- Lets a student move a robot joint by hand while the power is off; one turn moves the joint's gear wheel by 11.25 degrees.
- Datum: the end face of a fixed collar, 30 mm across.
- Drive shaft: 7.96 mm across, stands out by 17 mm. Its last 10 mm have a flat, 3.5 mm from the axis.
- The knob must not rub on the collar.
- Hand torque up to 0.5 N m.
- When the motor runs, the knob turns with the shaft at up to 640 rpm, within reach of fingers and sleeves.
- It comes off with a hex key for service.
- 1,000 a year.

Because it spins at 640 rpm near hands, the knob is a round cap with nothing standing out. It is 30 mm across, so 0.5 N m needs 33 N at the rim, and 24 shallow grooves give grip. The outer edge is rounded by 1 mm.

It is moulded in glass-filled nylon as a shell: a rim about 2.5 mm thick, an inner tube for the shaft and a closed end. The tube's bore narrows to 8.2 mm near its bottom, which draws from the mould and still guides the shaft. The end covers the shaft.

An M3 thread, tapped after moulding 11 mm from the open face, passes through a boss to the shaft's flat. With an 8 mm set screw, the screw's end lies about 3 mm below the surface. The knob sits 0.5 mm clear of the collar. The shaft ends 2 mm short of the closed end, so with a plain bore a knob pushed home would rub. A rib across the bore's end therefore meets the shaft 16.5 mm from the open face; the shaft stands out by 17 mm, which leaves the 0.5 mm. The rib is 1.5 mm thick on an end of 2.5 mm, to keep sink marks small. At each fitting, push the knob home on the shaft and tighten the screw.

The part in FreeCAD (millimetres):

```python
"""Adjusting knob. Its open face lies at z = 0, 0.5 mm from the collar's end face; the closed end is toward +z."""

import math

import FreeCAD as App
import Part
from FreeCAD import Vector

SHAFT = 8
DRAFT = 0.6
CLAMP_R = 15
CLAMP_RIBS = 24
KNOB_L = 21
KNOB_SCREW = 11
KNOB_BORE = 17
KNOB_STOP = 16.5  # where the shaft ends: it stands out by 17 mm, less the gap of 0.5 mm

ORIGIN = Vector(0, 0, 0)
AXIS_Z = Vector(0, 0, 1)


def lean(height):
    return height * math.tan(math.radians(DRAFT))


def half_section(*points):
    """The outline (r, z) of a round piece."""
    corners = [Vector(r, 0, z) for r, z in points]
    return Part.Face(Part.makePolygon(corners + corners[:1]))


def pin(d, z0, z1):
    """A round boss or hole with draft: d across at z0, narrower toward z1."""
    outline = half_section((0, z0), (d / 2, z0), (d / 2 - lean(abs(z1 - z0)), z1), (0, z1))
    return outline.revolve(ORIGIN, AXIS_Z, 360)


def rib(x0, x1, y0, y1, z0, z1):
    """A block with draft: full size at z0, smaller toward z1."""
    sections = []
    for z, less in ((z0, 0), (z1, lean(abs(z1 - z0)))):
        corners = [
            Vector(x0 + less, y0 + less, z),
            Vector(x1 - less, y0 + less, z),
            Vector(x1 - less, y1 - less, z),
            Vector(x0 + less, y1 - less, z),
        ]
        sections.append(Part.makePolygon(corners + corners[:1]))
    return Part.makeLoft(sections, True, True)


def ribbed_grip(length, nose_r):
    """The outside of the knob, with its grip grooves."""
    foot = Vector(CLAMP_R, 0, 0)
    shoulder = Vector(CLAMP_R - 0.25, 0, 10)
    tip = Vector(nose_r, 0, length)

    # the nose is an arc tangent to the side at the shoulder
    chord = tip - shoulder
    angle = chord.getAngle(shoulder - foot)
    outward = Vector(chord.z, 0, -chord.x)
    middle = (shoulder + tip) * 0.5 + outward * (math.tan(angle / 2) / 2)

    side = Part.makeLine(foot, shoulder)
    nose = Part.Arc(shoulder, middle, tip).toShape()
    top = Part.makeLine(tip, Vector(0, 0, length))
    axis = Part.makeLine(Vector(0, 0, length), ORIGIN)
    bottom = Part.makeLine(ORIGIN, foot)
    outline = Part.Face(Part.Wire([side, nose, top, axis, bottom]))
    grip = outline.revolve(ORIGIN, AXIS_Z, 360)
    grip = grip.makeFillet(1, [e for e in grip.Edges if e.Length > 1 and e.CenterOfMass.z > length - 0.01])

    groove = rib(CLAMP_R - 0.75, CLAMP_R + 1, -0.65, 0.65, length, 1)
    grooves = [groove.rotated(ORIGIN, AXIS_Z, (180 + 360 * i) / CLAMP_RIBS) for i in range(CLAMP_RIBS)]
    return grip.cut(grooves)


def knob_moulding():
    roof = KNOB_L - 2.5
    knob = ribbed_grip(KNOB_L, 13.2)
    hollow = half_section((0, 0), (CLAMP_R - 2.4, 0), (CLAMP_R - 2.7, 10), (11.3, roof), (7.6, roof), (7.4, 1), (0, 1))
    knob = knob.cut(hollow.revolve(ORIGIN, AXIS_Z, 360))
    knob = knob.fuse(rib(-CLAMP_R + 1.5, -SHAFT / 2 - 1, -3, 3, roof - 5, KNOB_SCREW - 3))  # boss for the set screw
    knob = knob.fuse(rib(-CLAMP_R + 3, -SHAFT / 2 - 1, -3, 3, roof + 0.5, roof - 5)).removeSplitter()
    knob = knob.cut(pin(SHAFT + 0.2 + 2 * lean(KNOB_BORE), 0, roof))
    knob = knob.fuse(rib(-4.5, 4.5, -0.75, 0.75, roof + 0.5, KNOB_STOP)).removeSplitter()  # stop on the shaft's end, which keeps the knob off the collar
    ring = half_section((8, KNOB_L), (8.4, KNOB_L - 0.5), (10, KNOB_L - 0.5), (10.4, KNOB_L))
    return knob.cut(ring.revolve(ORIGIN, AXIS_Z, 360))


def make_knob():
    hole = Part.makeCylinder(1.5, CLAMP_R + 1, Vector(-CLAMP_R - 1, 0, KNOB_SCREW), Vector(1, 0, 0))  # M3 for the set screw
    return knob_moulding().cut(hole).removeSplitter()


result = make_knob()
Part.show(result)
```
